A mecanum wheel's roller spins on this fixed pin, which passes through a nylon bore 2.75 mm across and 35.4 mm long and rests at both ends in blind ABS seats. Measured along the pin from the roller's middle, the seats begin 18 mm out on both sides; one ends at 20.75 mm and grips across a 2.4 mm gap with a rib that may crush by 0.1 mm, the other ends at 21.05 mm and is 2.6 mm wide. The roller presses with 98 N across the pin, and slip adds 69 N at the tread, 7.6 mm from the pin's centre; it runs dry indoors, and 450,000 pins a year go into a cheap product.

A plain pin is enough, because the closed seats hold it lengthwise. At 2.5 mm it is 0.1 mm tight in the gripping seat, 0.1 mm free in the other and 0.25 mm free in the bore. At 41.5 mm it stands on the bottom of the first seat and keeps 0.3 mm at the other.

Bending decides the steel. Taking the whole length as the span, (98 × 41.5 / 4 + 69 × 7.6 / 2) / 1.53 mm³ gives 840 MPa at most. Soft wire would stay bent. 23MnB4 hardened and tempered to 38 HRC has a tensile strength of about 1,200 MPa.

At 450,000 a year the pin is cut from drawn wire and pointed at both ends in one blow, with no turning. The 0.25 mm chamfers lead it into bore and seats. Tumbling smooths it for the nylon, and zinc plating keeps off rust.

The part in FreeCAD (millimetres):

```python
"""Axle."""

import FreeCAD as App
import Part
from FreeCAD import Vector

AXLE_D, AXLE_L, AXLE_CHAMFER = 2.5, 41.5, 0.25

upper = Part.makeCylinder(AXLE_D / 2, AXLE_L / 2)
lower = Part.makeCylinder(AXLE_D / 2, AXLE_L / 2, Vector(0, 0, -AXLE_L / 2))
axle = upper.fuse(lower).Solids[0]

end_edges = [e for f in axle.Faces if isinstance(f.Surface, Part.Plane) for e in f.Edges]
result = axle.makeChamfer(AXLE_CHAMFER, end_edges)
Part.show(result)
```
